- One side of the oil chamber round a worm drive, and the seat for the blind end of the worm's sleeve.
- Heights are from the floor. It spans the 445 mm between the frame's front and rear walls, and reaches up to the top plate at 902 mm. All are S235 plate.
- The chamber's floor, 15 mm thick with its underside at 325 mm, butts against its inner face.
- Sleeve: 112 mm diameter, axis at 405 mm, midway between front and rear walls. It arrives from inside the chamber. Its O-ring, 2.5 mm cord, sits 12.5 mm beyond the wall's inner face.
- The opposite wall has the same bore, and the two must line up.
- Side load at peak torque: 12.9 kN × tan 14.5° / 2 = 1.7 kN, plus 0.8 kN from the thrust's tilt.
- ISO 460 oil inside, a dry motor bay outside.
- 12 a year.

This plate has to keep oil in and hold one end of a sleeve in line with a bore on the far side of the chamber. I flame-cut it from 25 mm S235, weld it into the frame and only then bore it, in one set-up with the opposite wall. Bored beforehand, the two seats would be pulled out of line by welding.

The plate is 445 mm long and 602 mm high. It ends 25 mm below the underside of the chamber floor, so the floor can be welded from below as well as above.

With 25 mm of thickness the O-ring runs in the middle of the bore. The bore's inner mouth has a 2 mm chamfer, because the ring comes from that side and a sharp edge would shave it. The load hardly matters: 2.5 kN on 112 × 23 mm of seat is 1 MPa.

The lower edge of the bore lies 9 mm above the chamber floor, and that of its chamfer only 7 mm. So the floor's upper weld gets legs of 5 mm there, which keeps the bead clear of the mouth.

The part in CadQuery (millimetres):

```python
"""Near inner wall."""

import cadquery as cq

AXIS_Z = 660
LENGTH = 525  # of the frame, from front to rear
EAVE_Z = 902
END_T = 40
INNER_T = 25
INNER_FOOT = 300
INNER_L = LENGTH - 2 * END_T
MOUTH = 2
MODULE = 5
TEETH = 90
WHEEL_D = MODULE * TEETH
WORM_D = 60
CENTRES = (WHEEL_D + WORM_D) / 2
WORM_Z = AXIS_Z - CENTRES
SLEEVE_D = 112


def inner_plate():
    """An oil chamber wall about the sleeve's axis; y points down."""
    plate = (
        cq.Workplane("XY", origin=(0, WORM_Z - EAVE_Z, -INNER_T))
        .box(INNER_L, EAVE_Z - INNER_FOOT, INNER_T, centered=(True, False, False))
        .faces(">Z")
        .workplane(origin=(0, 0, 0))
        .hole(SLEEVE_D)
    )
    # A bore's chamfered mouth, which lets an O-ring in.
    return plate.faces(">Z").edges("%CIRCLE").chamfer(MOUTH)


result = inner_plate()
```
